A warehouse robot's two front castors hang from bridge plates. This cross beam carries the front edge of both bridges.

Datum: floor plate's top, on the robot's centre line; x across, z up.
- Stands on the 4 mm steel floor plate at z = 0.
- Carries two castor bridges, undersides at z = 65, reaching from x = 153 to 257 on each side.
- Each bridge pushes up with as much as 1.2 kN, centred at x = ±205.
- Two lengthwise rails, 5 mm thick and 65 high, butt against its rear face at x = ±122.
- Sensor leads pass through at x = 153, about 30 mm above the floor, with plugs up to 20 mm across already fitted.
- Every avoidable gram should go.
- Dry indoor use; 200 a year.

Floor and bridges fix the height at 65 mm. A flat S355 plate, laser-cut, needs no tool, welds directly to its neighbours and is coated with the frame.

The length is 510 mm, so the ends at x = ±255 support almost the full width of both bridges.

The leads need one opening at x = 153. An oval of 46 × 30 mm passes the plugs and leaves room for a grommet. Six more of the same shape lighten the beam: the seven take out about 0.33 kg of 1.3. They are placed so that the rails at ±122 meet solid plate, with the nearest openings ending at 93 and starting at 130.

With both castors loaded, the bending moment is greatest between the rails, which hold the beam 83 mm inboard of each castor's force. At the openings there, 1.2 kN × 83 mm on 3,175 mm³ gives 31 MPa at 5 mm thickness, so the openings cost no needed strength.

CAD program (CadQuery, mm):

```python
"""Nose beam, drawn lying down: y is the height above the floor plate (the brief's z), and z = 0 is the middle of the thickness."""

import cadquery as cq

WEB_T = 5
WEB_H = 65
NOSE_W = 510
WAY_X = 153
EYE_L = 46
EYE_H = 30
NOSE_EYES = (-215, -WAY_X, -70, 0, 70, 215)

length = NOSE_W
eyes = (WAY_X, *NOSE_EYES)

beam = (
    cq.Workplane("XY")
    .center(0, WEB_H / 2)
    .rect(length, WEB_H)
    .pushPoints([(x, 0) for x in eyes])
    .slot2D(EYE_L, EYE_H)
    .extrude(WEB_T / 2, both=True)
)

result = beam
```
